The rear wall of a round floor robot has an opening on each side, which a dark glossy pane has to close. 120,000 panes a year.

- Opening: 32 mm long and 33 high, with 2.5 mm corners, from x = 80 to 112 behind the body's centre.
- The wall leans inward as it rises. Its outer radius is 174.9 mm at the opening's lower edge and 174.5 at the upper; its inner radius runs from 172.7 to 172.3.
- The left and right openings mirror each other. One mould should serve both.
- The pane goes in from inside and must not stand proud of the wall.
- Keep outside radius 169 mm and behind x = 77, where other parts begin.
- It must withstand knocks against furniture and a push from outside.

Knocks and gloss point to polycarbonate, moulded in black.

A plug of 31.8 × 32.8 mm fills the opening with 0.1 mm of play all round. Behind it a flange, 1.2 mm thick, reaches about 2 mm past every edge. A push from outside loads the adhesive, and the flange gives that adhesive its area.

The wall is a cone, so a pane that followed it exactly would come in a left and a right version. I make the faces plain cylinders instead. Turned upside down, the same piece then fits the other side. The price is small: the flange bears near the top, and adhesive fills a gap of up to 0.4 mm at the foot. The face, at a radius of 174.4, lies 0.1 to 0.5 mm behind the wall's surface, so it never stands proud.

The piece is drawn straight off a round core. At the plug it is 3.3 mm thick, from radius 171.1 to 174.4. Fed at the edge of the 1.2 mm flange, it would sink in the glossy face, because the flange freezes long before the plug. So an overlap gate, 2 mm thick, passes behind the flange and feeds the back of the plug. It is trimmed flush, and its mark is hidden inside the wall.

The model, in CadQuery:

```python
"""Rear insert. The left one; turned over about x it is the right one."""

import math
import cadquery as cq

WALL = 2.2
DRAFT = 0.6
LEAN = math.tan(math.radians(DRAFT))
BODY_R = 175
SKIRT_LO = 20.6
TOP = 83
INSERT_X, INSERT_Z = (80, 112), (31, 64)


def grown(by, r):
    """The insert's opening grown all round, with corners of radius r, as a block along -y."""
    (x0, x1), (z0, z1) = INSERT_X, INSERT_Z
    return (
        cq.Workplane("XZ", origin=(0, -120, 0))
        .center((x0 + x1) / 2, (z0 + z1) / 2)
        .rect(x1 - x0 + 2 * by, z1 - z0 + 2 * by)
        .extrude(185 - 120)
        .edges("|Y")
        .fillet(r)
    )


def ring(bore, outside, z0, z1):
    return cq.Workplane("XY", origin=(0, 0, z0)).circle(outside / 2).circle(bore / 2).extrude(z1 - z0)


inner = BODY_R - WALL - (INSERT_Z[1] + 2 - SKIRT_LO) * LEAN

plug = grown(-0.1, 2.4).intersect(ring(2 * inner - 1, 2 * inner + 4.2, 0, TOP))
flange = grown(2, 3).intersect(ring(2 * inner - 2.4, 2 * inner, 0, TOP))

result = plug.union(flange)
```
